- Carries a welding robot's wrist; 400 a year.
- Datum: roll reducer's output face on the roll axis; x forward, y left, z up.
- Roll reducer: spigot 104 × 5; twelve M5 and a 4 mm dowel on a 73 circle; 198 N m peak.
- Wrist: swings ±112° about a cross axis at x 404, and fills y −45 to 54.
- Its right side: reducer with spigot 62, flange 80, eight M3 on 72, seated at y −56. Left: bearing 78 × 10, outer face at y 68.
- Two motors, 40 square and 102 long, lie across at z 70: x 153 (plate seat y −58) and x 98 (y 58). Two M4 hold each plate, 68 apart. Their belts run at y ±77.
- A belt cover closes each side at y ±68, with six M4 at x, z (26, 28), (47, 91), (149, 24), (226, 81), (420, −43) and (433, 35).
- A 25 mm torch cable and five leads pass lengthwise from a 52.5 mm sleeve.
- 6 kg hangs 210 mm beyond the cross axis.

The wrist has to swing between its two bearings with a cable through the middle, so the forearm is a fork: two beams from a round root. Its weight hangs far out on the robot's arm, so it is A356 aluminium, sand cast.

The beams' outer faces are at y ±68, and the belts run just outside them. Between the beams, a channel that is open below takes the torch cable, and its roof separates it from the motors. A 30 mm slot in the roof under each motor lets a finger reach the plugs.

The noses leave 4 mm beside the wrist's right cheek and 2 mm beside its left one. Both wrist seats are bored in line, so reducer and bearing don't fight each other.

At the root, a 14 mm floor takes the twelve screws, and a shoulder stops the sleeve. The channel's walls have 1.5° of draft and the beams 1°, so that the pattern and cores draw.

The part in build123d (millimetres):

```python
"""Forearm. The brief's datum lies at x = 236 here; y and z are the same."""

import math
from functools import cache
from typing import NamedTuple
from build123d import *

FOREARM = 640
STOCK = 2.5  # on faces of castings that are machined
LEAD_IN, DRAFT = 0.5, 1.5
PILOT = 5  # how deep a link sits on its reducer's output
BOND = 0.03
PITCH = {3: 0.5, 4: 0.7, 5: 0.8, 6: 1, 8: 1.25, 10: 1.5, 12: 1.75, 16: 2, 14: 1, 25: 1.5, 32: 1.5, 44: 3}  # by thread; only M3 and M4 are tapped here
CLEAR = {3: 3.4, 4: 4.5, 5: 5.5, 6: 6.6, 8: 9, 10: 11, 12: 13.5, 16: 18}
CENTRE = [(0, 0)]


def polar(r, angle, about=(0, 0)):
    return (about[0] + r * math.cos(math.radians(angle)), about[1] + r * math.sin(math.radians(angle)))


def ring(pcd, count, first=0, about=(0, 0)):
    return [polar(pcd / 2, first + 360 * k / count, about) for k in range(count)]


def top(z, x=0, y=0):
    return Plane((x, y, z), (1, 0, 0), (0, 0, 1))


def bottom(z, x=0, y=0):
    return Plane((x, y, z), (1, 0, 0), (0, 0, -1))


def right(y, x=0, z=0):
    """Looks toward -y; its own axes are x and z."""
    return Plane((x, y, z), (1, 0, 0), (0, -1, 0))


def left(y, x=0, z=0):
    """Looks toward +y; its own axes are x and -z."""
    return Plane((x, y, z), (1, 0, 0), (0, 1, 0))


def front(x, y=0, z=0):
    """Looks toward +x; its own axes are y and z."""
    return Plane((x, y, z), (0, 1, 0), (1, 0, 0))


def rear(x, y=0, z=0):
    """Looks toward -x; its own axes are y and -z."""
    return Plane((x, y, z), (0, 1, 0), (-1, 0, 0))


def flipped(points):
    return [(p[0], -p[1], *p[2:]) for p in points]


def outline(points):
    """A face in XY through (x, y) or (x, y, corner radius)."""
    area = sum(a[0] * b[1] - b[0] * a[1] for a, b in zip(points, points[1:] + points[:1]))
    points, edges, corners = points if area > 0 else points[::-1], [], []
    for k, p in enumerate(points):
        at = Vector(*p[:2])
        if len(p) < 3 or not p[2]:
            corners.append([at])
            continue
        a, b = ((Vector(*q[:2]) - at).normalized() for q in (points[k - 1], points[(k + 1) % len(points)]))
        half = math.radians(a.get_angle(b)) / 2
        corners.append([at + a * (p[2] / math.tan(half)), at + (a + b).normalized() * (p[2] / math.sin(half) - p[2]), at + b * (p[2] / math.tan(half))])
    for corner, following in zip(corners, corners[1:] + corners[:1]):
        if len(corner) == 3:
            edges.append(Edge.make_three_point_arc(*corner))
        if (corner[-1] - following[0]).length > 1e-6:
            edges.append(Edge.make_line(corner[-1], following[0]))
    return Face(Wire(edges))


def box_outline(x0, x1, y0, y1, r=0):
    return [(x0, y0, r), (x1, y0, r), (x1, y1, r), (x0, y1, r)]


def prism(plane, points, length):
    return Solid.extrude(plane * outline(points), plane.z_dir * length)


def turned(profile, plane=Plane.XY):
    """A profile of (radius, height) revolved about the plane's normal."""
    return plane * Solid.revolve(Plane.XZ * outline(profile), 360, Axis.Z)


def drafted(plane, shape, length, angle=DRAFT):
    """A face in XY, set on the plane, that widens behind it by that angle."""
    wide = Face(shape.outer_wire().offset_2d(length * math.tan(math.radians(angle))))
    return plane.offset(-length) * Solid.extrude_taper(wide if wide.normal_at().Z > 0 else -wide, (0, 0, length), angle)


def rod(plane, d, length, at=(0, 0)):
    return plane * Pos(*at) * Solid.make_cylinder(d / 2, length)


def slot_bar(length, width, height):
    return prism(Plane.XY, box_outline(-length / 2, length / 2, -width / 2, width / 2, width / 2), height)


def oval(plane, u0, u1, v0, v1, n):
    """A smooth section: n = 2 is an ellipse, 4 a full one."""
    power = lambda c: math.copysign(abs(c) ** (2 / n), c)
    points = [((u0 + u1) / 2 + (u1 - u0) / 2 * power(math.cos(t)), (v0 + v1) / 2 + (v1 - v0) / 2 * power(math.sin(t)))
              for t in ((k + 0.5) * math.pi / 10 for k in range(20))]
    return plane * Wire([Edge.make_spline([Vector(*p) for p in points], periodic=True, parameters=list(range(21)))])


class Cut(NamedTuple):
    """A machined feature. The normal of its face points out of the metal."""
    face: Plane
    at: list
    size: float | tuple  # a diameter, or (length, width) of a flat
    depth: float
    how: str = "drill"  # drill, tap (blind), tap through, ream, mill, bore (H7, with a lead-in), flat or keyseat (all within depth above the face)
    cored: float = 0  # the hole that is there before


def cutter(cut):
    r = cut.size / 2 if not isinstance(cut.size, tuple) else 0
    if cut.how == "flat":
        shape = Solid.make_cylinder(r, cut.depth) if r else prism(Plane.XY, box_outline(-cut.size[0] / 2, cut.size[0] / 2, -cut.size[1] / 2, cut.size[1] / 2, 10 * (min(cut.size) > 20)), cut.depth)
    elif cut.how == "keyseat":
        shape = slot_bar(*cut.size, cut.depth)
    elif cut.how == "tap":
        core, end = r - PITCH[cut.size] / 2, -cut.depth - 3 * PITCH[cut.size]
        shape = turned([(0, 0), (r, 0), (r, -cut.depth), (core, -cut.depth), (core, end), (0, end - 0.36 * core)])
    elif cut.how == "bore":
        shape = turned([(0, 0), (r + LEAD_IN, 0), (r, -LEAD_IN), (r, -cut.depth), (0, -cut.depth)])
    else:
        shape = Pos(0, 0, -cut.depth) * Solid.make_cylinder(r, cut.depth)
    return [cut.face * Pos(*p) * shape for p in cut.at]


def cutters(cuts):
    return [tool for cut in cuts.values() for tool in cutter(cut)]


class Reducer(NamedTuple):
    """z = 0 is the seat of the case's flange; the output face looks toward +z."""
    flange: float
    thick: float
    spigot: float
    back: float
    out: float
    out_z: float
    pcd: float
    screws: int
    screw: int
    out_pcd: float
    out_screws: int
    out_screw: int
    bore: float
    ratio: float
    dowel: float

    def output_screws(self):
        return ring(self.out_pcd, self.out_screws, 180 / self.out_screws)

    def output_dowel(self):
        return [(self.out_pcd / 2, 0)]


WAVE_J4 = Reducer(148, 14, 114, 38, 104, 20, 131, 12, 5, 73, 12, 5, 55, 50, 4)
WAVE_J5 = Reducer(80, 6, 62, 8, 52, 15, 72, 8, 3, 30, 6, 4, 10, 80, 3)  # seated the other way: its output looks through the wall


def dowel_hole(seat, u):
    """For the pin that clocks a link on its reducer."""
    return Cut(seat, u.output_dowel(), u.dowel, u.dowel + 0.5, "ream")


class BeltDrive(NamedTuple):
    motor: int  # teeth
    driven: int
    teeth: int

    def radii(self):
        return [n * BELT_PITCH / (2 * math.pi) for n in (self.motor, self.driven)]

    def centres(self):
        (r1, r2), c = self.radii(), self.teeth * BELT_PITCH / 2
        for _ in range(30):
            a = math.asin((r1 - r2) / c)
            c = (self.teeth * BELT_PITCH - r1 * (math.pi + 2 * a) - r2 * (math.pi - 2 * a)) / (2 * math.cos(a))
        return c


BELT_PITCH = 3
BELT_J5 = BeltDrive(30, 30, 204)
BELT_J6 = BeltDrive(18, 72, 255)
J4_SEAT_X = 216
ROOT_X, ROOT_R, ROOT_SCREW_X = J4_SEAT_X + WAVE_J4.out_z - PILOT, 68, 250
BEAM_IN = 46
BEAM_OUT = 68
RIGHT_NOSE_IN = -49
LEFT_NOSE_IN = 56
NOSE_R = 52
BEAM_SIDE = [(250, 18, 6), (400, 14, 60), (620, -35, 0), (640, 42, 0), (448, 95, 80), (365, 102, 80), (281, 102, 12), (256, 84, 12)]  # x, z; the nose is added
BELLY_ROWS = [(246, 67, -67, 67, 2), (275, 66.5, -57, 76, 2.3), (320, 66.5, -46, 80, 2.7), (400, 66.5, -31, 80, 3.1), (485, 66, -26, 64, 3.5), (560, 65, -36, 48, 3.8), (625, 64, -46, 40, 4)]
WRIST_MOTOR_Z, MOTOR_SEAT_Y, J5_SEAT_Y = 70, 58, -56
J5_MOTOR, J6_MOTOR = [(FOREARM - math.sqrt(b.centres() ** 2 - WRIST_MOTOR_Z ** 2), WRIST_MOTOR_Z) for b in (BELT_J5, BELT_J6)]
J4_SLEEVE_ID = 50
J4_SLEEVE_SEAT = 52.5
J4_SLEEVE_X = (30, ROOT_SCREW_X - 3)
WRIST_PLATE_SCREWS = [(-34, 0), (34, 0)]
ROOF_Z, PLUG_SLOT, BEAM_DRAFT = 42, 30, 1
PARTING_Z, PARTING_X = 44.5, 522  # the cores between the beams part in the middle of the roof, and at the nose on the J5 axis
MOTOR_WINDOW = [(-27.4, -23, 3), (-PLUG_SLOT / 2, -23), (0.2 - PLUG_SLOT / 2, -28, 2), (PLUG_SLOT / 2 - 0.2, -28, 2), (PLUG_SLOT / 2, -23), (27.4, -23, 3), (28, 0), (27.4, 23, 3), (-27.4, 23, 3), (-28, 0)]
COVER_SCREWS = [(262, 28), (283, 91), (385, 24), (462, 81), *(polar(45.5, a, (FOREARM, 0)) for a in (-70, 50))]
FOREARM_CUTS = {
    "root face": Cut(rear(ROOT_X), CENTRE, 2 * ROOT_R + 6, 4, "flat", 46),
    "J4 output seat": Cut(rear(ROOT_X), CENTRE, WAVE_J4.out, PILOT, "bore", 46),
    "sleeve seat": Cut(rear(ROOT_X + PILOT), CENTRE, J4_SLEEVE_SEAT, J4_SLEEVE_X[1] - ROOT_X - PILOT, "bore", 46),
    "sleeve shoulder": Cut(rear(J4_SLEEVE_X[1]), CENTRE, J4_SLEEVE_ID, 8, "mill", 46),
    "root screws": Cut(rear(ROOT_X + PILOT), WAVE_J4.output_screws(), CLEAR[5], 18),
    "root dowel": dowel_hole(rear(ROOT_X + PILOT), WAVE_J4),
    "root screw face": Cut(front(ROOT_SCREW_X), CENTRE, 84, 5, "flat"),
    "right cover face": Cut(right(-BEAM_OUT, 470, 25), CENTRE, (470, 170), 4, "flat"),
    "J5 flange room": Cut(right(-BEAM_OUT, FOREARM), CENTRE, WAVE_J5.flange + 1, BEAM_OUT + J5_SEAT_Y, "mill", 56),
    "J5 case seat": Cut(right(J5_SEAT_Y, FOREARM), CENTRE, WAVE_J5.spigot, RIGHT_NOSE_IN - J5_SEAT_Y + 1, "bore", 56),
    "J5 case screws": Cut(right(J5_SEAT_Y, FOREARM), ring(WAVE_J5.pcd, WAVE_J5.screws, 22.5), 3, RIGHT_NOSE_IN - J5_SEAT_Y + 1, "tap through"),
    "J5 motor seat": Cut(right(-MOTOR_SEAT_Y, J5_MOTOR[0], WRIST_MOTOR_Z - 5), CENTRE, (94, 58), 15, "flat"),
    "J5 plate screws": Cut(right(-MOTOR_SEAT_Y, *J5_MOTOR), WRIST_PLATE_SCREWS, 4, 10.5, "tap"),
    "right cover screws": Cut(right(-BEAM_OUT), COVER_SCREWS, 4, 9, "tap"),
    "left cover face": Cut(left(BEAM_OUT, 470, 25), CENTRE, (470, 170), 4, "flat"),
    "support seat": Cut(left(BEAM_OUT, FOREARM), CENTRE, 78 + BOND, 10, "bore", 68),
    "support shoulder": Cut(left(BEAM_OUT - 10, FOREARM), CENTRE, 73, 3, "mill", 68),
    "J6 motor seat": Cut(left(MOTOR_SEAT_Y, J6_MOTOR[0], WRIST_MOTOR_Z - 5), CENTRE, (94, 58), 15, "flat"),
    "J6 plate screws": Cut(left(MOTOR_SEAT_Y, *J6_MOTOR), WRIST_PLATE_SCREWS, 4, 10.5, "tap"),
    "left cover screws": Cut(left(BEAM_OUT), flipped(COVER_SCREWS), 4, 8, "tap"),
}


@cache
def beam_outline():
    with BuildSketch() as side:
        add(outline(BEAM_SIDE))
        with Locations((FOREARM, 0)):
            Circle(NOSE_R)
        fillet([v for v in side.vertices() if abs(math.dist((v.X, v.Y), (FOREARM, 0)) - NOSE_R) < 0.01 and v.X < FOREARM], 20)
    return side.sketch.face()


def both_ways(z, points, below, above):
    """A plan that widens downward and upward from that height."""
    return [drafted(top(z), outline(points), below), drafted(bottom(z), outline(flipped(points)), above)]


@cache
def forearm_way():
    """The way of the torch cable: a channel under the motors, open below, then open both ways between the beams."""
    half = lambda z: BEAM_IN + (PARTING_Z - z) * math.tan(math.radians(DRAFT))
    with BuildPart() as way:
        add(prism(front(ROOT_SCREW_X), [(-half(-90), -90), (half(-90), -90), (half(ROOF_Z), ROOF_Z, 26), (-half(ROOF_Z), ROOF_Z, 26)], 200))
        add(drafted(top(PARTING_Z), outline([(257, -BEAM_IN, 30), (470, -BEAM_IN), (470, BEAM_IN), (257, BEAM_IN, 30)]), PARTING_Z + 90), mode=Mode.INTERSECT)
        add(both_ways(PARTING_Z, [(424, -BEAM_IN, 14), (545, -BEAM_IN), (545, BEAM_IN), (424, BEAM_IN, 14)], PARTING_Z + 90, 80))
        add(both_ways(0, [(PARTING_X, 2 - BEAM_IN), (538, RIGHT_NOSE_IN, 20), (720, RIGHT_NOSE_IN), (720, LEFT_NOSE_IN), (538, LEFT_NOSE_IN, 20), (PARTING_X, BEAM_IN - 2)], 90, 130))
    return way.part


@cache
def forearm_casting():
    wide = BEAM_OUT + STOCK
    with BuildPart() as forearm:
        add(drafted(right(-wide), beam_outline(), wide, BEAM_DRAFT))
        mirror(about=Plane.XZ)
        add(Solid.make_loft([oval(front(x), -w, w, z0, z1, n) for x, w, z0, z1, n in BELLY_ROWS]))
        add(turned([(23, ROOT_X - STOCK), (ROOT_R - 0.4, ROOT_X - STOCK), (ROOT_R - 0.4, 247, 2), (60, 254), (23, 254)], front(0)))
        add(forearm_way(), mode=Mode.SUBTRACT)
        add(turned([(0, 0), (45, 0, 2), (43, 36), (0, 36)], front(ROOT_SCREW_X + STOCK)), mode=Mode.SUBTRACT)
        add(turned([(0, 60), (5.5, 60), (4.5, 67.5, 1), (0, 67.5)], Plane(Rot(121, 0, 0) * top(0, 258).location)))  # a small boss on the right
        cone = lambda d: [(0, 0), (d / 2 - 0.6, 0), (d / 2 + 0.4, 40), (0, 40)]
        add([rod(front(ROOT_X - 5), 46, 30), turned(cone(56), right(-40, FOREARM)), turned(cone(68), left(40, FOREARM))], mode=Mode.SUBTRACT)
        z, w = WRIST_MOTOR_Z, BEAM_IN - 0.6  # the motors' room
        add(prism(right(50), [(266.6, 47, 6), (415.4, 47, 6), (416, z), (415.4, 93, 6), (278, 93, 10), (266.3, 82, 10), (266, z)], 100)
            & prism(front(260), [(-w, 47), (w, 47), (BEAM_IN, z), (w, 93), (-w, 93), (-BEAM_IN, z)], 160), mode=Mode.SUBTRACT)
        for side, motor, end in ((-1, J5_MOTOR, 588), (1, J6_MOTOR, 520)):
            pocket = (Face(beam_outline().outer_wire().offset_2d(-5.5)) & outline(box_outline(200, end, -50, 120))).face()
            recess = drafted(right(MOTOR_SEAT_Y - 4), pocket, 20, BEAM_DRAFT)
            keep = [turned([(0, 0), (6.4, 0), (7, 24), (0, 24)], right(MOTOR_SEAT_Y + 18, *p)) for p in COVER_SCREWS] + [prism(right(MOTOR_SEAT_Y + STOCK, *motor), box_outline(-42, 42, -31, 40, 6), 12)]
            recess = recess.cut(*keep)
            add(recess if side > 0 else mirror(recess, Plane.XZ, mode=Mode.PRIVATE), mode=Mode.SUBTRACT)
            add(prism(right(side * 55 + 20, *motor), MOTOR_WINDOW, 40), mode=Mode.SUBTRACT)
            add(drafted(top(48, motor[0]), outline(box_outline(-PLUG_SLOT / 2, PLUG_SLOT / 2, -43, 43, 4)), 30), mode=Mode.SUBTRACT)
    return forearm.part


with BuildPart() as forearm:
    add(forearm_casting())
    add(cutters(FOREARM_CUTS), mode=Mode.SUBTRACT)

result = forearm.part
```
